- The part is the floor of a small tilting camera slung under a toy quadcopter; 30,000 are needed a year.
- Coordinates start at the aircraft's centre on its body seam, z up, lens toward -y.
- Upper half: joins at z = -27.5, outline x = ±16.5, y = -39.5 to 10. It has screw bosses for 1.7 x 6 screws at (-10.3, -18.5), (10.3, 0) and (10.8, -25). The last has a 3.6 mm end that reaches z = -27.9.
- Video board: 26 x 26 mm, centred on (0, -8.5), rests at z = -27.5; the first two screws pass through it.
- Lens block: 10.2 mm wide at x = 3, tilts about y = -34.5, z = -27.5, from level to 45° down. Its nose corners swing inside a 9.4 mm radius; a 3 mm trunnion is on +x.
- Servo: 11.8 x 13.5 x 6.2 mm on the same axis, output face at x = -3.6.
- A lead of 0.6 mm cores leaves at x = 16.5, y = -18.
- Nothing may hang below z = -45, for floor clearance.
- Grass and fingers touch it.

The lens must look 45° down, so the floor cannot run across in front of it. I cut the notch open from the front right through the underside. The block's nose then swings free, and no floor stands in front of the lens. Behind the notch the case reaches z = -39, 6 mm inside the limit, and the underside rises toward the rear.

The case is moulded in ABS with 1 mm walls, up to 1.4 mm beside the notch. A solid floor just behind the notch would be 3 mm high and 4 mm from front to back, so it would sink and slow the moulding. I cored it from above, leaving a 1 mm floor and a 1 mm lip along the notch. The core's bottom follows the underside, which rises toward each side: cut flat at z = -38, it would leave only 0.7 mm at its +x end. Three towers stand on the floor up to the split. Two of them carry the video board, so the screws that close the case also hold the board. Each tower is hollow from below, with a 3.5 mm well that sinks the screw head to z = -28.5. The front one is recessed by 0.4 mm for the upper boss, which lines up the halves.

A pocket 3.1 mm deep takes the lower half of the servo, half of a 3.2 mm bearing takes the trunnion, and a rib near the side wall grips the lead.

The model, in CadQuery:

```python
"""Camera bottom."""

import math
import cadquery as cq

DRAFT = 1
LEAST_DRAFT = 0.6
PLAY = 0.1  # between mouldings that lie in each other
POD_R = 19
SCREW_CLEAR = 1.9
SCREW_BOSS = 3.6
SPIGOT = 0.8  # the upper half's front boss enters its tower by half of this
TAIL_WELL_D = 3.7
CASE_W, CASE_FRONT, CASE_REAR, CASE_SPLIT, CASE_BOTTOM = 33, -39.5, 10, -27.5, -39
CASE_KEEL = ((-27, CASE_BOTTOM), (CASE_REAR + 1, -31.6))  # y, height: the underside rises to the rear
CASE_WALL, CASE_CORNER, CASE_EDGE, CASE_CROWN = 1, 3, 2.2, 1.1  # toward each side the keel rises by the crown
LENS_X = 3
TILT_Y = -34.5
NOTCH_W, NOTCH_Y, NOTCH_EDGE, CHIN_Z, CHEEK_Y = 10.8, -35.6, 0.7, -36, -31.5
TRUNNION_D = 3
SERVO = (11.8, 13.5, 6.2)
SERVO_AXIS = 3.1
SERVO_X = LENS_X - NOTCH_W / 2 - CASE_WALL - 2 * PLAY  # its face
SERVO_RIBS = (-12, -7)
VIDEO_HOLES = ((-10.3, -18.5), (10.3, 0))
CHEEK_SCREW = (10.8, -25)
CASE_SCREW_Z = -28.5
LEAD_Y = -18
LEAD_HOLE_D = 2.6
LEAD_CLAMP, LEAD_CLAMP_X, LEAD_CLAMP_GAP = (0.9, 4.5), 14, 0.5  # a rib of each half grips the lead's 0.6 cores


def tan(degrees):
    return math.tan(math.radians(degrees))


def pin(d, root, tip):
    """A round boss, or the hole that a core pin leaves: d across at the height tip, and wider by its draft toward root."""
    height = abs(tip - root)
    cone = cq.Solid.makeCone(
        d / 2 + height * tan(DRAFT), d / 2, height, cq.Vector(0, 0, root), cq.Vector(0, 0, tip - root)
    )
    return cq.Workplane(obj=cone)


def pad(length, width, root, tip, corner=0, slope=DRAFT):
    """A rib, block or pocket: length x width at the height tip, and wider by its draft toward root."""
    height = abs(tip - root)
    grow = height * tan(slope)
    block = (
        cq.Workplane(cq.Plane((0, 0, root), (1, 0, 0), (0, 0, tip - root)))
        .rect(length + 2 * grow, width + 2 * grow)
        .extrude(height, taper=slope)
    )
    if corner:
        block = block.edges("not #Z").fillet(corner)
    return block


def case_body(inset):
    """The camera's outside below its split, or the room inset from it."""
    front, rear = CASE_FRONT - 1, CASE_REAR + 1
    (bend_y, bend_z), (rear_y, rear_z) = CASE_KEEL
    angle = math.atan2(rear_z - bend_z, rear_y - bend_y)
    reach = 2 * CASE_W * math.tan(angle / 2)  # from the bend to the ends of its arc
    sections = []
    for x in (-0.6 * CASE_W, 0, 0.6 * CASE_W):
        rise = inset + CASE_CROWN * (2 * x / CASE_W) ** 2
        sections.append(
            cq.Workplane("YZ", origin=(x, 0, 0))
            .moveTo(front, CASE_BOTTOM + rise)
            .lineTo(bend_y - reach, bend_z + rise)
            .tangentArcPoint(
                (bend_y + reach * math.cos(angle), bend_z + rise + reach * math.sin(angle)), relative=False
            )
            .lineTo(rear_y, rear_z + rise)
            .lineTo(rear, CASE_SPLIT + 1)
            .lineTo(front, CASE_SPLIT + 1)
            .close()
            .val()
        )
    narrow = 2 * (inset + POD_R * tan(DRAFT))
    sides = pad(
        CASE_W - narrow, CASE_REAR - CASE_FRONT - narrow, CASE_SPLIT, CASE_SPLIT - POD_R, CASE_CORNER - inset
    ).translate((0, (CASE_FRONT + CASE_REAR) / 2, 0))
    body = cq.Workplane(obj=cq.Solid.makeLoft(sections)).intersect(sides)

    outer = [face for face in body.faces().vals() if face.normalAt().z < -0.5]
    edges = [edge for face in outer for edge in face.Edges()]
    rim = [edge for edge in edges if sum(edge.isSame(other) for other in edges) == 1]
    return body.newObject(rim).fillet(CASE_EDGE - inset)


def case_half():
    """What both halves of the camera case share: walls, the lens's notch, the servo's cradle and the bearing of the lens block."""
    end = CASE_SPLIT - POD_R
    servo_y = TILT_Y - SERVO_AXIS + SERVO[1] / 2

    # walls round the notch
    walls = pad(
        NOTCH_W + 2 * CASE_WALL + 2 * PLAY, POD_R, end, CASE_SPLIT, slope=LEAST_DRAFT
    ).translate((LENS_X, CHEEK_Y - POD_R / 2, 0))
    # cores the floor behind the notch down to the case's wall, and leaves a lip
    walls = walls.cut(
        pad(
            NOTCH_W - 4 * PLAY,
            2 * (CHEEK_Y - NOTCH_Y - CASE_WALL - PLAY),
            CASE_SPLIT,
            CASE_BOTTOM,
            slope=LEAST_DRAFT,
        ).translate((LENS_X, CHEEK_Y, 0))
    )
    room = case_body(CASE_WALL).cut(walls)
    for x in SERVO_RIBS:
        rib = pad(CASE_WALL, SERVO[1] + 3 * CASE_WALL, end, CASE_SPLIT, slope=LEAST_DRAFT)
        room = room.cut(rib.translate((x, servo_y, 0)))
    clamp = pad(*LEAD_CLAMP, end, CASE_SPLIT - LEAD_CLAMP_GAP / 2, slope=LEAST_DRAFT)
    room = room.cut(clamp.translate((LEAD_CLAMP_X, LEAD_Y, 0)))
    cradle = pad(SERVO[0] + PLAY, SERVO[1] + PLAY, CASE_SPLIT, CASE_SPLIT - SERVO[2] / 2, 1)
    room = room.union(cradle.translate((SERVO_X - SERVO[0] / 2, servo_y, 0)))

    notch = pad(NOTCH_W, POD_R, end, CASE_SPLIT, slope=LEAST_DRAFT).translate((LENS_X, NOTCH_Y - POD_R / 2, 0))
    # breaks the notch's edges
    notch_edge = (
        pad(NOTCH_W, 2 * POD_R, 0, -NOTCH_EDGE - PLAY, slope=45)
        .rotate((0, 0, 0), (1, 0, 0), 90)
        .translate((LENS_X, CASE_FRONT - PLAY, CASE_SPLIT))
    )
    cheeks = pad(
        NOTCH_W - 2 * PLAY, 2 * (CHEEK_Y - NOTCH_Y) + 1, CASE_SPLIT, CHIN_Z, slope=LEAST_DRAFT
    ).translate((LENS_X, CHEEK_Y, 0))
    bearing = (
        cq.Workplane("YZ", origin=(LENS_X, TILT_Y, CASE_SPLIT))
        .circle(TRUNNION_D / 2 + PLAY)
        .extrude(NOTCH_W / 2 + 2 * CASE_WALL, both=True)
    )
    # the lead's way out
    lead_hole = (
        cq.Workplane("YZ", origin=(CASE_W / 2, LEAD_Y, CASE_SPLIT))
        .circle(LEAD_HOLE_D / 2)
        .extrude(2 * CASE_WALL, both=True)
    )
    return case_body(0).cut(room).cut(notch).cut(notch_edge).cut(cheeks).cut(bearing).cut(lead_hole)


screws = (*VIDEO_HOLES, CHEEK_SCREW)
tower_room = case_body(CASE_WALL / 2)
bottom = case_half()
for x, y in screws:
    tower = pin(TAIL_WELL_D + 2 * CASE_WALL, CASE_BOTTOM, CASE_SPLIT).translate((x, y, 0))
    bottom = bottom.union(tower.intersect(tower_room))
for x, y in screws:
    bottom = bottom.cut(pin(TAIL_WELL_D - 2 * PLAY, CASE_BOTTOM - 1, CASE_SCREW_Z).translate((x, y, 0)))
bottom = bottom.cut(
    cq.Workplane("XY", origin=(0, 0, CASE_SCREW_Z))
    .pushPoints(screws)
    .circle(SCREW_CLEAR / 2)
    .extrude(CASE_SPLIT - CASE_SCREW_Z)
)
bottom = bottom.cut(pin(SCREW_BOSS + PLAY, CASE_SPLIT, CASE_SPLIT - SPIGOT / 2).translate((*CHEEK_SCREW, 0)))

result = bottom
```
